Job: one of a facing pair that stops and centres 25 silicon wafers (200 × 0.725 mm, pitch 6.35 mm) in an aluminium cassette.

- Datum: middle of the groove floor in the side wall. Groove 10.5 × 158 mm, corners R3.2; rib tips 11.3 mm above the floor.
- Beyond the groove, notches 8.5 mm wide have their floor at 6.3 mm.
- Seated wafer centres: 102.5 mm above the floor, about 41 mm toward the mouth.
- An aluminium T-rail, 146 mm long, is screwed to the floor: neck 4.8 mm wide up to 2.5 mm, head 6.8 mm wide up to 4.5 mm. M3 screw tips reach 6.3 mm at the middle and 63.5 mm either side.
- With wafers standing: 15 N toward the floor, 6.5 N across. Neighbouring tops must not touch.
- 20–250 °C, vacuum, no scratched rims.
- 600 a year.

PTFE is gentle on the rims and bears 250 °C, but it outgrows the aluminium by about 3.5 %. Nothing may clamp it.

The 10 × 146 mm foot therefore slides on the rail with 0.2 mm of play. A 3.1 mm hole pegs it on the middle screw. Slots 10 mm long let the outer tips move 3.5 mm, where 2.2 mm is needed.

The end wafers stand 76.2 mm from the middle, past the foot, so the nose runs on to 163 mm with ends 5 mm thick that clear the notches by 0.5 mm.

The nose is 8 mm wide, rounded to R4 and 0.5 mm proud of the ribs. Its 25 vees face the wafer centres at 23.5° and hold each foot, which limits the lean. At 150° and 0.7 mm deep they are flat enough for a wafer to ride up as the bar grows. Their R1 roots suit a 2 mm end mill. The whole bar is milled from strip.

The part in build123d (millimetres):

```python
"""Wafer stop. Foot on x = 0, nose toward +x, vees toward the mouth."""

from math import radians, tan
from build123d import *

SLOTS = 25
PITCH = 6.35
PLATE_T = 16.8
DRILL_POINT = 140
STOP_SCREW_STEP = 10 * PITCH
STOP_W, STOP_L, STOP_PROUD, STOP_END_T = 8, 163, 0.5, 5
FOOT_W = 10
FOOT_L = 146
GROOVE_T = 5.5
STOP_T = PLATE_T + STOP_PROUD - GROOVE_T
FOOT_T, NOSE_X = STOP_T - STOP_END_T, STOP_T - STOP_W / 2
VEE_ANGLE, VEE_DEPTH, VEE_R, VEE_FACING = 150, 0.7, 1, 23.5
RAIL_T, RAIL_NECK_T, RAIL_W, RAIL_NECK_W, RAIL_PLAY = 4.5, 2.5, 6.8, 4.8, 0.2
PEG_D, PEG_DEPTH, PEG_SLOT_W, PEG_SLOT_L = 3.1, 7, 4, 10


def drilled_hole(d, depth):
    """A blind hole with the drill's point, from z = 0 downward."""
    with BuildPart() as hole:
        with BuildSketch(Plane.XZ):
            point = d / 2 / tan(radians(DRILL_POINT / 2))
            Polygon((0, 0), (0, -depth - point), (d / 2, -depth), (d / 2, 0), align=None)
        revolve()
    return hole.part


def vee(root, depth, half_angle):
    """Corners of a vee whose root is at x = root and which opens toward +x."""
    half = depth * tan(radians(half_angle))
    return (root, 0), (root + depth, -half), (root + depth, half)


def rail_section(play=0):
    """The T of the stop rail, its neck on x = 0; with play, the slot that runs on it."""
    with BuildSketch() as section:
        Rectangle(RAIL_T, RAIL_NECK_W + play, align=(Align.MIN, Align.CENTER))
        with Locations(((RAIL_NECK_T + RAIL_T) / 2, 0)):
            Rectangle(RAIL_T - RAIL_NECK_T + 2 * play, RAIL_W + play)
    return section.sketch


with BuildPart() as stop:
    with BuildSketch():
        with Locations((FOOT_T, 0)):
            Rectangle(NOSE_X - FOOT_T, STOP_W, align=(Align.MIN, Align.CENTER))
        with BuildLine():
            ThreePointArc((NOSE_X, -STOP_W / 2), (STOP_T, 0), (NOSE_X, STOP_W / 2))
            Line((NOSE_X, STOP_W / 2), (NOSE_X, -STOP_W / 2))
        make_face()
    extrude(amount=STOP_L / 2, both=True)
    # Foot, with the slot for the rail
    with BuildSketch():
        Rectangle(FOOT_T, FOOT_W, align=(Align.MIN, Align.CENTER))
        add(rail_section(RAIL_PLAY), mode=Mode.SUBTRACT)
    extrude(amount=FOOT_L / 2, both=True)
    # Hole and slots for the screws' tips
    with Locations(Rotation(0, -90, 0)):
        add(drilled_hole(PEG_D, PEG_DEPTH), mode=Mode.SUBTRACT)
    with BuildSketch(Plane.YZ), GridLocations(0, 2 * STOP_SCREW_STEP, 1, 2):
        SlotOverall(PEG_SLOT_L, PEG_SLOT_W, rotation=90)
    extrude(amount=PEG_DEPTH, mode=Mode.SUBTRACT)
    # Vees for the wafers
    with BuildSketch(Location((NOSE_X, 0, 0), (0, 0, -VEE_FACING)) * Plane.XZ.location) as vees, GridLocations(0, PITCH, 1, SLOTS):
        Polygon(*vee(STOP_W / 2 - VEE_DEPTH, VEE_DEPTH, VEE_ANGLE / 2), align=None)
        fillet(vees.vertices().group_by(Axis.X)[0], VEE_R)
    extrude(amount=STOP_W, both=True, mode=Mode.SUBTRACT)

result = stop.part
```
